- Purpose: keep fingers and loose cords out of the mesh where a small pinion turns a robot's turret.
- Datum: the pinion's axis, on top of the tray that carries the motor; +y points away from the turret.
- Pinion: 84 mm over its teeth, from 31.4 to 35.4 mm up. It moves up to 2 mm either way in y when the mesh is set.
- The motor below it is 26.4 mm high, and its round case is 68 mm across. Near y = −10 it reaches x = −48 and +50. Its worm housing runs out toward −x between y = 8 and 34. Its three screw bosses, 12 mm wide and 22 mm high, end round (44, −10), (25, 33) and (−42, −20).
- The tray has two M4 threads at (±60, −10), and its outer edge turns up at y = 50.
- The turret's axis is at (0, −200). A clear disc of 166 mm radius turns about it and covers the large gear's teeth, which reach out to 162 mm, from above.
- The turret's frame sweeps over everything at 39.4 mm.
- Under the large gear lies its bearing ring, of 162.5 mm radius, from 22.4 to 30.4 mm up. It stands on a tube whose face is at y = −37.6.
- No load but an accidental touch. Needed: one a year.

Only 4 mm separate the pinion's top from the moving frame. I split that into 1 mm above the teeth, a 1.2 mm lid and 1.8 mm of clearance.

Such a thin lid, joined to a skirt and two tall posts, would be slow to machine and too costly to mould once. Printing in PA12 powder makes it in one piece.

The inside is 92 mm across. That leaves 4 mm round the pinion, and still 2 mm when the motor is at the end of its adjustment. The arms to the posts pass 2 mm above the motor. On the turret's side, lid and skirt are cut to a 168 mm radius, so only 2 mm stays open beside the turning disc.

The 2 mm skirt goes down to 2 mm above the tray. If it ended above the motor, a finger would find a 12 mm gap beside the motor's round case and reach the pinion's teeth. Notches pass the worm housing and the bosses by 3 mm, because the motor slides 2 mm either way. At the end of that slide 5 mm is open on one side: no finger gets in, and only a thin cord's end could.

With its ends at 168 mm too, the skirt would stand 6 mm from the large gear's teeth, and a thin cord could follow them in. So from 24.4 to 36.4 mm up, between the tube and the disc, both ends run on to a 164 mm radius, 2 mm from the teeth and 1.5 mm from the bearing ring. They lie under the disc, so the cap goes on before it and comes off after it.

Two 12 mm posts reach down past the motor to the tray. Each has an 8 mm well, so the M4 screw's head sits just 4 mm above the tray and a short screw will do.

The part in FreeCAD (millimetres):

```python
"""Pinion cap. About the pinion's axis, on the tray. Lid and skirt are cut 2 mm clear of the clear disc over the large gear; the skirt goes down past the motor to the tray, and its ends reach under the disc."""

import FreeCAD as App
import Part
from FreeCAD import Vector

INCH = 25.4
CLEAR = {3: 3.4, 4: 4.5, 5: 5.5, 6: 6.6, 10: 10.5}  # clearance holes for metric screws
TUBE = INCH
LOWER_Z = 615.6
SHEET = 3
LOWER_RING = (162.5, 9, (75, 105, 255, 285))
GEAR_Z = LOWER_Z + TUBE + LOWER_RING[1]
DRIVER_Z = GEAR_Z - LOWER_Z - SHEET  # the pinion's underside, above the tray
WINDOW_H = DRIVER_Z - 5  # the turret motor's case
WINDOW_WORM = (8, 34)  # its worm housing runs toward -x between these y
WINDOW_BOSSES, WINDOW_BOSS_W, WINDOW_BOSS_H = ((44, -10), (25, 33), (-42, -20)), 12, 22
TURRET_MODULE = 2
RING_T = 160
TURRET_T = 40
TURRET_PINION_W = 4
PINION_Y = TURRET_MODULE * (RING_T + TURRET_T) / 2
MESH_SET = 2
GUARD_R = 166
CAP_GAP, CAP_LID, CAP_WALL, CAP_POST, CAP_EARS = 1, 1.2, 2, 12, ((-60, -10), (60, -10))  # a cap stands over the pinion; the turret's frame passes 1.8 above it
EAR = 4  # the floor of each post's well, under the screw's head


def drill_top(shape, d, points, top, depth=None):
    """Holes into the shape, each from its place at the height top along -z. A tapped hole has the thread's diameter."""
    depth = depth or top
    for x, y in points:
        shape = shape.cut(Part.makeCylinder(d / 2, depth, Vector(x, y, top - depth)))
    return shape


def tip_d(module, count, shift=0.0):
    return module * (count + 2 + 2 * shift)


def slot(start, end, width, z, height):
    """An upright slot along x, between the centres of its round ends."""
    (x0, y), (x1, _) = start, end
    r = width / 2
    a, b = Vector(x0, y - r, z), Vector(x1, y - r, z)
    c, d = Vector(x1, y + r, z), Vector(x0, y + r, z)
    wire = Part.Wire([
        Part.LineSegment(a, b).toShape(),
        Part.Arc(b, Vector(x1 + r, y, z), c).toShape(),
        Part.LineSegment(c, d).toShape(),
        Part.Arc(d, Vector(x0 - r, y, z), a).toShape(),
    ])
    return Part.Face(wire).extrude(Vector(0, 0, height))


inside, ceiling = tip_d(TURRET_MODULE, TURRET_T) + 4 * MESH_SET, DRIVER_Z + TURRET_PINION_W + CAP_GAP
arms, top = WINDOW_H + 2 * CAP_GAP, ceiling + CAP_LID  # the arms to the posts pass over the motor
play = MESH_SET + CAP_GAP  # beside the motor, which slides when the mesh is set

piece = Part.makeCylinder(inside / 2 + CAP_WALL, top - arms, Vector(0, 0, arms))
piece = piece.fuse(slot(CAP_EARS[0], CAP_EARS[1], CAP_POST, arms, top - arms))
piece = piece.cut(Part.makeCylinder(GUARD_R + 2, top - arms, Vector(0, -PINION_Y, arms))).removeSplitter()

# The skirt down to the tray, and its ends between the deck's tube and the disc
for low, high, r in ((2, arms, GUARD_R), (TUBE - SHEET + 2, ceiling, tip_d(TURRET_MODULE, RING_T) / 2)):
    skirt = Part.makeCylinder(inside / 2 + CAP_WALL, high - low, Vector(0, 0, low))
    skirt = skirt.cut(Part.makeCylinder(r + 2, high - low, Vector(0, -PINION_Y, low)))
    piece = piece.fuse(skirt).removeSplitter()

for x, y in CAP_EARS:
    piece = piece.fuse(Part.makeCylinder(CAP_POST / 2, arms, Vector(x, y, 0))).removeSplitter()

piece = drill_top(piece, inside, [(0, 0)], ceiling)
# notches for the worm housing and the bosses
piece = piece.cut(Part.makeBox(inside, WINDOW_WORM[1] - WINDOW_WORM[0] + 2 * play, arms, Vector(-inside, WINDOW_WORM[0] - play, 0)))
piece = drill_top(piece, WINDOW_BOSS_W + 2 * play, WINDOW_BOSSES, WINDOW_BOSS_H + play)
piece = drill_top(piece, 8, CAP_EARS, top, top - EAR)
piece = drill_top(piece, CLEAR[4], CAP_EARS, EAR)

result = piece.removeSplitter()
Part.show(result)
```
